On the driven end of a ball screw, two thrust bearings are clamped between the screw's shoulder and a locknut. A distance piece is needed on each side of the pair, so each screw takes two and a year's stages take 600.

- Journal: 10 mm diameter.
- Gap to fill: 5.5 mm on each side.
- Bearing inner ring: 15.1 mm outside diameter; the shield beside it must stay free.
- Screw shoulder: 15 mm over the crests, but cut by the ball groove down to 12.5 mm.
- Axial load: 1,470 N when the motor stalls, besides the locknut's clamping force.
- The piece turns with the screw, in a dry room.

The clamping force has to pass from shoulder to inner ring without touching anything that stands still. A plain turned ring does that: 10.1 bore, 14 outside, 5.5 long. At 14 it stays inside the ring's 15.1 rim and off the shield, and it gives the bearing a full flat face where the grooved shoulder would not.

Even if only the solid part of the shoulder up to 12.5 bears, the area is about 43 mm², and 1,470 N gives 34 MPa. Free-cutting steel takes that with room for the locknut's force. It comes off the bar in one turning cycle and is blackened against rust. The same ring fits both sides of the bearings, so nothing can be mixed up.

CAD program (build123d, mm):

```python
"""Spacer."""

from functools import cache
from build123d import *

SPACER_D, SPACER_BORE, SPACER_L = 14, 10.1, 5.5


def turned(*outline):
    """A half section of (diameter, z) corners; a third number chamfers that corner."""
    corners, points = [Vector(p[0] / 2, p[1]) for p in outline], []
    for k, (p, c) in enumerate(zip(outline, corners)):
        beside = corners[k - 1], corners[(k + 1) % len(corners)]
        points += [c + (n - c).normalized() * p[2] for n in beside] if len(p) > 2 else [c]
    with BuildSketch(Plane.XZ, mode=Mode.PRIVATE) as section:
        with BuildLine():
            Polyline(*points, close=True)
        make_face()
    return section.sketch


@cache
def make_spacer():
    with BuildPart() as spacer:
        revolve(turned((SPACER_BORE, 0), (SPACER_D, 0), (SPACER_D, SPACER_L), (SPACER_BORE, SPACER_L)))
    return spacer.part


result = make_spacer()
```
